- Closes a window in the flat roof of an outdoor robot's nose. Some customers will later want their own connectors through it.
- Datum: the window's centre; u across the robot, v along it.
- Window 250 (u) x 78 (v) mm.
- M5 threads in the roof at u -120, 0, 120 with v ±49, and at u ±137 with v 0.
- A soft sponge seal lies between, squeezed to about 1 mm.
- The load platform begins 67 mm behind the centre, 64 mm near u ±144; the roof bends down 76 mm ahead of the centre.
- Rain, mud and knocks; no steady load. 25 a year.

This is a flat lid that must squeeze a seal evenly and survive weather without care. I laser-cut it from 1.5 mm 304 stainless. It needs no paint that screw heads would break, and a customer's connector holes are only a change to the cutting file.

The plate is 288 x 116 mm, which leaves a 19 mm border round the whole window for the seal. Its edges stay 9 mm from the platform and 18 mm from the roof's bend.

The eight holes are 5.5 mm for M5. The border at each end lies wholly outside the corner screws, so one more screw there presses it onto the sponge. The corners have a radius of 15 mm, so no sharp point is left on top of the nose.

The model, in build123d:

```python
"""Nose cover."""

from build123d import *

CLEAR = {3: 3.4, 4: 4.5, 5: 5.5, 6: 6.6, 8: 9, 10: 11}
COVER_T = 1.5


def grid(us, vs):
    return [(u, v) for u in us for v in vs]


NOSE_COVER = dict(size=(288, 116), r=15, m=5, screws=grid((-120, 0, 120), (-49, 49)) + grid((-137, 137), (0,)), window=(250, 78))


def pierced(outline, t, *holes):
    """A flat plate from its outline, with holes (diameter, places)."""
    with BuildPart() as plate:
        extrude(outline, amount=t, dir=(0, 0, 1))
        for d, places in holes:
            with Locations(*places):
                Hole(d / 2)
    return plate.part


def oblong(length, width, r, at=(0, 0)):
    with BuildSketch() as face:
        with Locations(at):
            RectangleRounded(length, width, r)
    return face.sketch


cover = NOSE_COVER
t = COVER_T

result = pierced(oblong(*cover["size"], cover["r"]), t, (CLEAR[cover["m"]], cover["screws"]))
```
